Please design the seal for a small hatch, 200 a year. From the hatch's centre: the steel ledge below has an opening of 266 x 256 mm with corner radii of 85, and the cover above is 284 x 274 mm. Four M6 screws sit at x and y of plus and minus 119. Their nuts are closed at the bottom and have round heads, 13 mm across, standing on the ledge, and hard stops there hold the closed cover 2.0 mm above it. Rain collects around the cover's edge and must not reach the electrics below, either past the edge or down a screw. The cover is thin sheet and only the four screws pull it down, so keep the closing force low. The seal should stay put when the cover is lifted.

The hard stops fix the closed gap at 2.0 mm, so a 3 mm foam is squeezed by a third each time, however hard someone tightens the screws. I choose soft self-adhesive EPDM: it stands weather, keeps the force on the thin cover low and stays on the ledge.

Its outline follows the cover, 284 x 274, and its inside follows the ledge's opening, so the straight sides are 9 mm wide. At the corners the foam widens and surrounds each screw. Holes of 13.5 mm clear the 13 mm nut heads, which must touch metal and not foam. About 12 mm of foam remains between each hole and the opening, so water that comes down a screw is still outside the seal, and the nut's closed end keeps it from running on through the thread. One piece, laser-cut, has no joints to leak and needs no die.

The part in build123d (millimetres):

```python
"""Hatch gasket."""

from build123d import *

SIDES = (-1, 1)  # left, right
CLEAR = {3: 3.4, 4: 4.5, 6: 6.6, 8: 9, 10: 11, 12: 13.5}  # clearance holes, by thread
HATCH_W = 286
HATCH_L = 276
HATCH_GAP = 1
HATCH_SCREWS = [(a * 119, b * 119) for a in SIDES for b in SIDES]
LEDGE_OPENING = (266, 256, 85)
NUT_HEAD_D = 13
HATCH_GASKET_T = 3


def hatch_outline():
    with BuildSketch() as outline:
        RectangleRounded(HATCH_W - 2 * HATCH_GAP, HATCH_L - 2 * HATCH_GAP, 2)
        with Locations(*HATCH_SCREWS):
            Circle(CLEAR[6] / 2, mode=Mode.SUBTRACT)
    return outline.sketch


with BuildPart() as gasket:
    with BuildSketch():
        add(hatch_outline())
        RectangleRounded(*LEDGE_OPENING, mode=Mode.SUBTRACT)
        with Locations(*HATCH_SCREWS):
            Circle(NUT_HEAD_D / 2 + 0.25, mode=Mode.SUBTRACT)
    extrude(amount=HATCH_GASKET_T)

result = gasket.part
```
